Wind and line shake must not open a closed fuse tube, yet one pull of a hook stick must. This lever rides on the tube's end ferrule and does both. Origin: its pivot; −x toward the fuse contact, z away from the base.

- Pivot: 5 mm pin through a boss 32 wide. The ferrule above it is also 32 across.
- Keeper: a 4 mm plate, near face at x −28, with two shoulders whose undersides are at z 47, from 17 to 24 mm either side of the middle. The plate may shift 3 mm toward −x under cable pull.
- Rest stop: a lug 8 wide, its face at x −24.5, up to z 45.
- Spring: a 2 mm wire leg, 19 mm in front of the middle, with its tip at (−9.4, 36.3), sloping 40° down toward +x. It presses with about 17 N toward the keeper.
- A fixed ring, 40 outside, centred at (26, 79), must take the pull once the latch is free.
- Stick finger 18 mm, pull up to 200 N. Outdoors; 3,000 a year.

The lever has to straddle the ferrule, so it gets two 5 mm cheeks, 33 apart, joined by a bridge above. Cheeks, noses and ring come out of one investment casting in CuAl10 bronze, with only the pivot hole reamed.

Each cheek ends in a nose that reaches 5 mm past the keeper's face, so 2 mm still hold after a 3 mm shift. The nose tops are arcs about the pivot, 53.7 mm out. A pull on the tube then pushes straight at the pivot and can't open the latch. Their sloping undersides push the lever back as the tube closes.

The ring is 40 outside and 27 inside, centred at (−25, 79). Sitting 25 mm to the side, it turns the lever when the stick pulls away from the base. After 7.9° it meets the fixed ring, and the noses have moved about 6 mm, which clears their bite.

The bridge rests on the lug. A groove in the front cheek keeps the spring's leg in place.

The model, in CadQuery:

```python
"""Latch lever. About its pivot. The noses' tops are arcs about it, so that a pull on the tube doesn't open them."""

import cadquery as cq
from math import cos, hypot, radians, sin, tan

TUBE_Z = 656
UPPER_X = -284
RING_D = 40
RING_T = 6.4
RING_Z = 55
STEM_T = 5
GUIDE_X = -352
KEEPER_Z = 679
PIN_D = 5
LEVER_AT = (-40, -24)
BOSS_R = 5.5
LEVER_RING_X = -25
LEVER_IN = 16.5
LEVER_T = 5
BRIDGE_X, BRIDGE_Z, BITE, LATCH_PLAY = (-24.5, -13.5), (42, 50), 5, 1  # the noses' bite on the shoulders
LEVER_X, LEVER_Z, LEVER_OUT = UPPER_X + LEVER_AT[0], TUBE_Z + LEVER_AT[1], LEVER_IN + LEVER_T
STUD_AT = (-19, -6)
WOUND_R = 5.5  # mean radius of the torsion spring's coil
LATCH_SPRING = dict(wire=2, pitch=2.2, wrap=850, legs=(35, 13))
LATCH_SPRING_START, LATCH_SPRING_Y = 230, LEVER_IN + LEVER_T / 2
GROOVE_R = 1.2  # seats the spring's long leg on the lever


def polar(r, angle, about=(0, 0)):
    return about[0] + r * cos(radians(angle)), about[1] + r * sin(radians(angle))


def outline(*corners):
    """A face through corners (x, y) or (x, y, radius)."""
    sketch = cq.Sketch().polygon([c[:2] for c in (*corners, corners[0])])
    for x, y, radius in [c for c in corners if c[2:]]:
        sketch = sketch.reset().vertices(cq.selectors.NearestToPointSelector((x, y, 0))).fillet(radius)
    return sketch.reset()


keeper = (GUIDE_X - LEVER_X, KEEPER_Z - LEVER_Z)
reach, tip, ring = hypot(*keeper) - LATCH_PLAY, keeper[0] - BITE, (LEVER_RING_X, RING_Z - LEVER_AT[1])
leg = polar(WOUND_R + LATCH_SPRING["wire"] / 2 - GROOVE_R, LATCH_SPRING_START, (STUD_AT[0] - LEVER_AT[0], STUD_AT[1] - LEVER_AT[1]))
(front, back), (under, top) = BRIDGE_X, BRIDGE_Z
ledge = [(x, leg[1] + (leg[0] - x) * tan(radians(270 - LATCH_SPRING_START))) for x in (-4, back)]  # the tip of the spring's leg lies in a groove here

nose = outline((front, 18), (front, top), (tip, top), (tip, 41)).circle(reach, mode="i").reset()  # nose, with its ramp
arm = outline((-BOSS_R, 0), (BOSS_R, 0), (*ledge[0], 4), ledge[1], (back, top), (front, top), (front, 18), (-8, 9, 6))
side = cq.Workplane("XZ", origin=(0, -LEVER_IN, 0))
plate = (
    side.placeSketch(arm).extrude(LEVER_T)
    .union(side.placeSketch(nose).extrude(LEVER_T))
    .union(side.circle(BOSS_R).extrude(LEVER_T))
)

start = radians(LATCH_SPRING_START)
groove = (
    cq.Workplane(cq.Plane(
        origin=(ledge[1][0], -LATCH_SPRING_Y, ledge[1][1]),
        xDir=(-cos(start), 0, -sin(start)),
        normal=(-sin(start), 0, cos(start)),
    ))
    .circle(GROOVE_R)
    .extrude(LATCH_SPRING["legs"][0])
)
bridge = cq.Workplane("XY", origin=(front, 0, under)).box(
    back - front, 2 * LEVER_IN, top - under, centered=(False, True, False)
)
lever = plate.mirror("XZ", union=True).cut(groove).union(bridge)
lever = lever.edges("|X").edges(">Z").fillet(2)

stem = (
    outline((front, under), (back, under), (back, 56, 8), (ring[0] + 9, 68), (ring[0] - 7, 68), (front, 54, 8))
    .push([ring])
    .circle((RING_D - RING_T) / 2, mode="s")
    .reset()
)
pull = (
    cq.Workplane(obj=cq.Solid.makeTorus((RING_D - RING_T) / 2, RING_T / 2))
    .rotate((0, 0, 0), (1, 0, 0), 90)
    .translate((ring[0], 0, ring[1]))
)
lever = (
    lever
    .union(cq.Workplane("XZ").placeSketch(stem).extrude(STEM_T / 2, both=True))
    .union(pull)
    .cut(cq.Workplane("XZ").circle(PIN_D / 2).extrude(LEVER_OUT, both=True))
)

result = lever
```
